Four identical posts stand in the corners of a sheet-aluminium equipment box on a field robot. Each joins the deck, a top rail and two walls, and carries a corner of the seedling tray outside.

Deck and top rail are 265 mm apart. An M8 x 12 screw comes in at each end, on the post's axis, through 2.3 mm of deck and 2.5 mm of rail. The rail is 31.75 mm wide, and the post should stay within that, both ways.

Heights from the deck: M5 screws pass right through from side to side at 42, 187 and 242 mm, and from front to rear at 20, 137 and 217 mm. Nuts are in the walls. The tray puts about 23 N m on a post and 400 N on a screw.

The box is opened for repairs. Expect rain, and 80 posts a year.

Everything here is screwed, so I want solid metal to tap and to clamp through: 31.75 mm square bar, as wide as the rail, with flat faces for both walls. A hollow section would need inserts at its ends and sleeves round each M5 screw. In 6061 the bar matches the aluminium sheets, so there is little corrosion between them in the rain. The tray's 23 N m makes only about 4 MPa.

It is sawn to 265 mm and tapped M8 at both ends. The thread is 12 mm deep, which takes all of the 9.7 mm that the screw reaches. It can't be much deeper: with the drill's point the hole ends at about 16.5 mm, and the lowest cross hole begins at 17.2 mm.

The six cross holes are plain 5.5 mm. Those of one direction are at least 22 mm from those of the other, so no two screws meet. All go right through, so one post fits all four corners, and one drilling jig makes them all.

The part in build123d (millimetres):

```python
"""Corner post."""

from functools import cache
from build123d import *

pitch = {2: 0.4, 2.5: 0.45, 3: 0.5, 4: 0.7, 5: 0.8, 6: 1, 8: 1.25, 10: 1.5, 12: 1.75}
clear = {2.5: 2.9, 3: 3.4, 4: 4.5, 5: 5.5, 6: 6.6, 8: 9, 10: 11, 12: 13}
deck_z = 728
post_w = 31.75
wall_top = 993
across_zs = (770, 915, 970)
along_zs = (748, 865, 945)
X, Y, Z = Vector(1, 0, 0), Vector(0, 1, 0), Vector(0, 0, 1)
DOWN = (Align.CENTER, Align.CENTER, Align.MAX)
CUT = Mode.SUBTRACT


def spot(x, y, z, out=Z, along=None):
    """A place on a face: its z looks out of the face."""
    return Plane((x, y, z), x_dir=along or (X if abs(out.X) < 0.5 else Y - out * out.Y), z_dir=out).location


def turned(*profile, mode=Mode.ADD, at=Location()):
    """Revolves corners (diameter, z) about z; a third number chamfers that corner."""
    points = []
    for before, here, after in zip(profile[-1:] + profile[:-1], profile, profile[1:] + profile[:1]):
        a, b, c = (Vector(p[0] / 2, p[1]) for p in (before, here, after))
        points += [b + (p - b).normalized() * here[2] for p in (a, c)] if len(here) > 2 else [b]
    face = Face(Wire.make_polygon([(p.X, 0, p.Y) for p in points]))
    revolve(at * face, Axis.Z.located(at), mode=mode)


def holes(spots, d, depth):
    with Locations(*[s * Pos(0, 0, 1) for s in spots]):
        Cylinder(d / 2, depth + 1, align=DOWN, mode=CUT)


def drilled(spots, d, depth, *mouth):
    """Blind holes that end in the drill's point."""
    for s in spots:
        turned(*(mouth or [(0, 1), (d, 1)]), (d, -depth), (0, -depth - 0.3 * d), mode=CUT, at=s)


def tapped(spots, m, depth):
    """Blind threads, with the core hole two pitches deeper."""
    core = round(m - pitch[m] + 0.01, 1)
    drilled(spots, core, depth + 2 * pitch[m], (0, 1), (m, 1), (m, -depth), (core, -depth))


def square_bar(length):
    with BuildSketch() as section:
        RectangleRounded(post_w, post_w, 1.5)
    extrude(section.sketch, length)


corner_l = wall_top - deck_z


@cache
def make_corner_post():
    with BuildPart() as part:
        square_bar(corner_l)
        tapped([spot(0, 0, corner_l), spot(0, 0, 0, -Z)], 8, 12)
        holes([spot(post_w / 2, 0, z - deck_z, X) for z in across_zs] + [spot(0, post_w / 2, z - deck_z, Y) for z in along_zs], clear[5], post_w + 1)
    return part.part


result = make_corner_post()
```
